Electronics inside a delivery robot's skirt are cooled by one fan, which blows out through slits in the rear skirt. The fan needs a holder on the electronics shelf.

Datum: the shelf's top, below the fan's axis, in the plane of the fan's inner face.
- Fan: 60 × 60 × 15 mm, 35 g, four 4.3 mm holes on a 50 mm square, air passage 57 mm. It lies behind the datum plane, with its axis 40 mm above the shelf.
- Shelf: two M4 threads, 22 mm to each side and 16 mm in front of the datum plane.
- With the skirt off, a technician must be able to change the fan from behind, with no hand on the inner side.
- Indoor air; the robot jolts over door sills.
- 200 a year.

An upright face for the fan and a foot for the shelf make a plain angle: one laser-cut blank and one bend. The fan weighs only 35 g, so 2 mm steel is stiff enough, and it gives press-in nuts a firm seat. Zinc plating suits indoor air.

The foot runs forward, away from the fan, to the two shelf threads. The upright is 68 wide and 74 high, which leaves 9 mm from the fan's holes to the sides and top. The air hole is 56, just inside the fan's 57 passage, and keeps nearly 5 mm of metal between itself and each corner hole.

Those corner holes are 5.4 in diameter, for M4 self-clinching nuts on the inner side. The fan's screws can then be driven from behind, and nothing has to be held within. The lowest pair lies 15 above the shelf, clear of the bend.

The part in CadQuery (millimetres):

```python
"""Fan bracket."""

import cadquery as cq

CLEAR = {3: 3.4, 4: 4.5, 5: 5.5, 6: 6.6}  # ISO 273 clearance holes
CLINCH = {3: (4.2, 6.3, 1.5), 4: (5.4, 7.9, 2)}  # self-clinching nuts: shank, body, height

VENT_Z = 242
BASE_Z = 36
BASE_T = 5
DECK_T = 4
POST_L = 157
BASE_TOP = BASE_Z + BASE_T
SHELF_Z = BASE_TOP + POST_L
SHELF_TOP = SHELF_Z + DECK_T
BRACKET = 2  # sheet of all small brackets
FOOT_HOLES = [(-22, -16), (22, -16)]


def angle(width, height, feet=FOOT_HOLES):
    """An upright with its face on y = 0 and a foot toward -y, bent at an inner radius of one thickness."""
    t = BRACKET
    return (
        cq.Workplane("YZ")
        .moveTo(-24, 0)
        .lineTo(-2 * t, 0)
        .tangentArcPoint((0, 2 * t), relative=False)
        .lineTo(0, height)
        .lineTo(-t, height)
        .lineTo(-t, 2 * t)
        .tangentArcPoint((-2 * t, t), relative=False)
        .lineTo(-24, t)
        .close()
        .extrude(width / 2, both=True)
        .copyWorkplane(cq.Workplane("XY"))
        .pushPoints(feet)
        .circle(CLEAR[4] / 2)
        .cutThruAll()
    )


FAN_Z = VENT_Z - SHELF_TOP

result = (
    angle(68, FAN_Z + 34)
    .copyWorkplane(cq.Workplane("XZ", origin=(0, 0, FAN_Z)))
    .circle(56 / 2)
    .cutThruAll()
    .copyWorkplane(cq.Workplane("XZ", origin=(0, 0, FAN_Z)))
    .rarray(50, 50, 2, 2)
    .circle(CLINCH[4][0] / 2)
    .cutThruAll()
)
```
